Design the wheel for a small wooden push-along car that weighs about 1 N. Sideways distances are from the car's mid-plane.

- Axle: 6.0 mm beech rod, ±0.05 mm, knurled at its ends. Wheel and axle turn as one. The axle ends 21 mm out, and the wheel's outer face lies flush with it.
- Body: its side is 10 mm out and needs a running gap of about 1 mm. Its underside is 7 mm below the axle's centre and must clear a mat 6 mm thick, with 0.25 mm of bearing play.
- Room: up to 45 mm in diameter; beyond that the rim nears other pieces.
- Rolling: the car moves off under 0.5 N.
- Safety: stays on under 90 N in any direction, 0.34 N m of twist, and drops from 850 mm.
- Spittle and wet cloths; bare hands on the rim.
- Quantity: 8,000 a year.

Between the running gap and the axle's end there is room for a disc 10 mm thick, and I use all of it for glue. The bore is 5.9 mm, 0.1 mm under the axle. A 0.5 mm countersink on the inner face leads the axle in and leaves 9.5 mm glued. At 90 N the glue sees 90 / (π × 6 × 9.5) = 0.5 MPa.

The mat needs a diameter of at least 26.5 mm. I choose 31 mm, which leaves 8.25 mm under the body and keeps the axle's friction small at the rim.

The material is beech board with the grain in the face. A slice off a rod could split along any diameter; this disc has only one weak direction. The router bores and circles it in one set-up, so the rim runs true to the bore. Drum sanding then eases both rims to about 0.5 mm. The wood stays bare.

CAD program (CadQuery, mm):

```python
"""Wheel. The origin is its centre, 16 mm out from the car's mid-plane; +Z points in, towards the car."""

import cadquery as cq

WHEEL_D = 31
WHEEL_WIDTH = 10
WHEEL_EDGE_R = 0.5  # worn on in the sanding drum
AXLE_D = 6  # stock beech dowel rod
DRIVE_FIT = 0.1  # the axle is this much larger than the bore, and knurled there to carry glue
COUNTERSINK = 0.5  # leads the axle into the wheel
WHEEL_BORE = AXLE_D - DRIVE_FIT

wheel = (
    cq.Workplane("XY")
    .cylinder(WHEEL_WIDTH, WHEEL_D / 2)
    .edges("%CIRCLE")
    .fillet(WHEEL_EDGE_R)
    # Countersunk on the inner face only
    .faces(">Z")
    .workplane()
    .cskHole(WHEEL_BORE, WHEEL_BORE + 2 * COUNTERSINK, 90)
)

result = wheel
```
